- Turns a reducer's rotation into the push that lifts a 600 kg rack.
- Datum: the reducer's output axis and face.
- Reducer output: a spigot 32 mm in diameter and 5 mm high, with six M8 threads on a 70 mm circle. Torque 228 N m rated, 480 N m at peak.
- Rod: 105 mm between centres. Its near end runs on a bought shoulder screw, 20 mm shoulder, M16 thread 22 mm long. Its far end must move from 75.2 to 134.8 mm from the output axis.
- The rod's eye is 52 mm across and sweeps 1 mm in front of this part. Its force reaches 7 kN.
- A lever's eye in the same plane comes within 55 mm of the axis.
- Indoors, slow half turns; 2,000 a year.

With a 105 mm rod, a throw of 30 mm reaches 75 and 135 mm. The dead centres thus lie 0.2 mm beyond the needed travel at each end.

A plain disc of C45, 96 mm in diameter and 24 mm thick, clears the neighbouring lever by 7 mm. It is turned and bored from a sawn slug; the holes are milled. The thickness takes the shoulder screw's whole 22 mm thread.

The M16 hole at 30 mm radius takes the place of one of the six bolts, so five remain. At about 27 kN each and a friction of 0.12 they hold 5 × 27 × 0.12 × 35 = 567 N m, above the 480 N m peak. The 32 mm bore on the spigot centres the disc.

The rod passes 1 mm away, so the bolt heads sit in counterbores 8.5 mm deep.

CAD program (FreeCAD, mm):

```python
"""Crank."""

import math
import FreeCAD as App
import Part
from FreeCAD import Vector


def polar(r, angle, about=(0, 0)):
    return about[0] + r * math.cos(math.radians(angle)), about[1] + r * math.sin(math.radians(angle))


def ring_of(pcd, count, start=0, about=(0, 0)):
    return [polar(pcd / 2, start + 360 * k / count, about) for k in range(count)]


CLEAR = {3: 3.4, 4: 4.5, 5: 5.5, 6: 6.6, 8: 9, 12: 13}
SUNK = {5: (10, 5.5), 8: (14, 8.5)}  # counterbores for ISO 4762 heads
LEAD_IN = 0.5
OUTPUT_PCD = 70
SPIGOT = (32, 5)
CRANK_THROW = 30
CRANK_D = 96
CRANK_T = 24
BIG_PIN_THREAD = 16


def seat(d, low, high):
    """A through bore with a lead-in at both ends."""
    r = d / 2
    bottom = Part.makeCone(r + LEAD_IN, r, LEAD_IN, Vector(0, 0, low))
    bore = Part.makeCylinder(r, high - low - 2 * LEAD_IN, Vector(0, 0, low + LEAD_IN))
    top = Part.makeCone(r, r + LEAD_IN, LEAD_IN, Vector(0, 0, high - LEAD_IN))
    return bottom.multiFuse([bore, top]).removeSplitter()


CRANK_SCREWS = ring_of(OUTPUT_PCD, 6)[1:]

part = Part.makeCylinder(CRANK_D / 2, CRANK_T)
part = part.makeChamfer(1, [e for e in part.Edges if isinstance(e.Curve, Part.Circle)])
part = part.cut(seat(SPIGOT[0], 0, CRANK_T))
for x, y in CRANK_SCREWS:
    head_d, head_depth = SUNK[8]
    part = part.cut(Part.makeCylinder(CLEAR[8] / 2, CRANK_T + 2, Vector(x, y, -1)))
    part = part.cut(Part.makeCylinder(head_d / 2, head_depth + 1, Vector(x, y, CRANK_T - head_depth)))
part = part.cut(Part.makeCylinder(BIG_PIN_THREAD / 2, CRANK_T + 2, Vector(CRANK_THROW, 0, -1)))

result = part
Part.show(result)
```
